Under a flat, sloping hatch sit the battery and controllers of an outdoor machine that works in wet snow down to -15 °C. Design the seal between hatch and cover.

The opening is 440 mm long and 232 mm wide, with 10 mm corner radii. The hatch is 280 mm wide and overlaps each end by at least 20 mm. Measured from the opening's centre, its M6 screws are at 128 mm to each side, at 0, ±115 and ±230 mm along; two more cross each end at ±230 mm along and 43 mm to each side. Every screw passes a spacer ring of 10 mm outside diameter that holds the two sheets 2 mm apart.

The hatch is opened for service, and the seal should stay on the cover and recover each time. 120 a year.

With the gap held at 2 mm, thickness and softness decide whether it seals. I use closed-cell EPDM sponge 3 mm thick. The spacers let it be squeezed by a third, enough to follow slightly wavy sheet without crushing the foam for good. Closed cells take up no water that could freeze.

It is cut flat in one piece, so there are no joints at the corners where water could creep in. The inside follows the opening. The outside is 480 × 280 mm, which gives bands of 24 mm along the sides and 20 mm across the ends.

The 14 holes are 10 mm, the size of the spacers, and lie in the middle of the bands. That leaves 7 mm of foam on each side of a hole along the sides and 5 mm at the ends, so every screw is sealed off from the opening. The underside is glued to the cover.

The model, in CadQuery:

```python
"""Hatch gasket. It lies flat on z = 0, its glued underside; x runs up the slope of the cover's rear deck, and the opening's centre is at x = -245, y = 0."""

import cadquery as cq

SIDES = (-1, 1)  # right, left; the left side repeats the right
HATCH_W = 280
FOAM_T = 3
FOAM_SPACER_D = 10
OPENING_W, OPENING_L, OPENING_X = 232, 440, -245
HATCH_STEP, HATCH_SCREW_Y = 115, 128  # five screws along each side and two more across each end
TAPE_W = 20
HATCH_HOLES = [(OPENING_X + k * HATCH_STEP, s * y) for y, ks in ((HATCH_SCREW_Y, range(-2, 3)), (HATCH_SCREW_Y / 3, (-2, 2))) for k in ks for s in SIDES]

opening = (
    cq.Workplane("XY")
    .center(OPENING_X, 0)
    .rect(OPENING_L, OPENING_W)
    .extrude(FOAM_T)
    .edges("|Z")
    .fillet(10)
)

gasket = (
    cq.Workplane("XY")
    .center(OPENING_X, 0)
    .rect(OPENING_L + 2 * TAPE_W, HATCH_W)
    .extrude(FOAM_T)
    .edges("|Z")
    .fillet(8)
    .cut(opening)
)

spacer_holes = cq.Workplane("XY").pushPoints(HATCH_HOLES).circle(FOAM_SPACER_D / 2).extrude(FOAM_T)
gasket = gasket.cut(spacer_holes)

result = gasket
```
